An electric motor with a pump on its flange, about 90 kg together, stands on rubber mounts in a demolition machine. The mounts cannot sit under the motor's feet, because a slewing ring is in the way. Design the piece between them for one side of the motor.

Datum is midway between that side's two feet. Their holes, for M10 bolts 30 mm long, are 89 mm to each side. Each foot is 12 mm thick and 40 mm long. The two mounts are 50 mm in diameter, with M10 studs standing 32 mm up, at -45 mm and +22 mm. A nut goes on each stud.

Allow for shocks of 5 g from the breaker, about 1.1 kN at each foot. The bay is warm, with some oil mist. One per machine makes 150 a year.

Feet and mounts lie on one line, so a straight flat bar joins them. It is cut from 20 mm S355 plate and measures 218 x 50 mm: the ends are flush with the feet, and the width equals the mounts'.

The foot holes are tapped M10 in the bar. A 30 mm bolt through the 12 mm foot then finds 18 mm of thread, and nobody needs a spanner under the motor. The mounts' studs pass through 11 mm holes and stand 12 mm proud, enough for a nut. Both nuts lie between the feet, clear of them.

The longest overhang is 67 mm, from a foot to the nearer mount. At 1.1 kN it bends the bar with 74 N·m, which is 28 MPa across the stud's hole. The corners are rounded to 6 mm.

The model, in build123d:

```python
"""Motor rail."""

from cmath import phase, rect
from math import asin, pi, radians, tan
from typing import NamedTuple
from build123d import *

class Eye(NamedTuple):
    """A round end of an outline."""
    x: float
    y: float
    r: float


CLEAR = {3: 3.4, 4: 4.5, 5: 5.5, 6: 6.6, 8: 9, 10: 11, 12: 13.5}
MOUNT_D = 50
FEET_B = 178
RAIL_T = 20
RAIL_MOUNTS = {1: (-45, 22), -1: (-285, -28)}  # inner and outer rail: the mounts miss the slew ring, and their middle lies under the pack's centre of mass
HERE = Location()
FAR = 2000


def xy(p):
    return p.real, p.imag


def span(a, b):
    return complex(*b[:2]) - complex(*a[:2])


def trace(knots, closed):
    """Lines and arcs through corners (x, y), rounded corners (x, y, r) and eyes, counter-clockwise."""
    runs = []
    for a, b in zip(knots, [*knots[1:], *knots[:closed]]):
        ra, rb = (k.r if isinstance(k, Eye) else 0 for k in (a, b))
        way = rect(1, phase(span(a, b)) + asin((ra - rb) / abs(span(a, b))))
        runs.append([complex(*a[:2]) - 1j * way * ra, complex(*b[:2]) - 1j * way * rb, way])
    arcs = []
    for k in range(not closed, len(runs)):
        if len(knots[k]) == 3:
            before, after, at, r = runs[k - 1], runs[k], complex(*knots[k][:2]), knots[k][2]
            turn = phase(after[2] / before[2])
            if isinstance(knots[k], Eye):
                turn %= 2 * pi
            else:
                before[1], after[0] = (at + way * r * tan(abs(turn) / 2) for way in (-before[2], after[2]))
                at = before[1] + 1j * before[2] * r * turn / abs(turn)
            arcs.append(Edge.make_three_point_arc(xy(before[1]), xy(at + (before[1] - at) * rect(1, turn / 2)), xy(after[0])))
    return [Edge.make_line(xy(a), xy(b)) for a, b, _ in runs] + arcs


def outline(*knots):
    face = Face(Wire.combine(trace(knots, True), tol=1e-6)[0])
    return face if face.normal_at().Z > 0 else -face


def oblong(x0, x1, y0, y1, *r):
    return outline((x0, y0, *r), (x1, y0, *r), (x1, y1, *r), (x0, y1, *r))


def circle_of(pcd, count, start=0):
    return [xy(rect(pcd / 2, radians(start + 360 * k / count))) for k in range(count)]


def rod(d, low, high, at=HERE):
    return at * Solid.make_cylinder(d / 2, high - low, Plane.XY.offset(low))


def cut(*shapes):
    add(shapes, mode=Mode.SUBTRACT)


def holes(d, *centres, at=HERE, low=-FAR, high=FAR):
    cut(*(rod(d, low, high, at * Pos(*c)) for c in centres))


def plate(face, t, *bores):
    """A flat plate; each bore is (diameter, centre, centre, ...)."""
    with BuildPart() as part:
        extrude(face, t)
        for d, *centres in bores:
            holes(d, *centres)
    return part.part


mounts = RAIL_MOUNTS[1]

half, end = MOUNT_D / 2, FEET_B / 2 + 20

result = plate(oblong(min(mounts[0] - half, -end), end, -half, half, 6), RAIL_T, (10, *circle_of(FEET_B, 2)), (CLEAR[10], *[(x, 0) for x in mounts]))
```
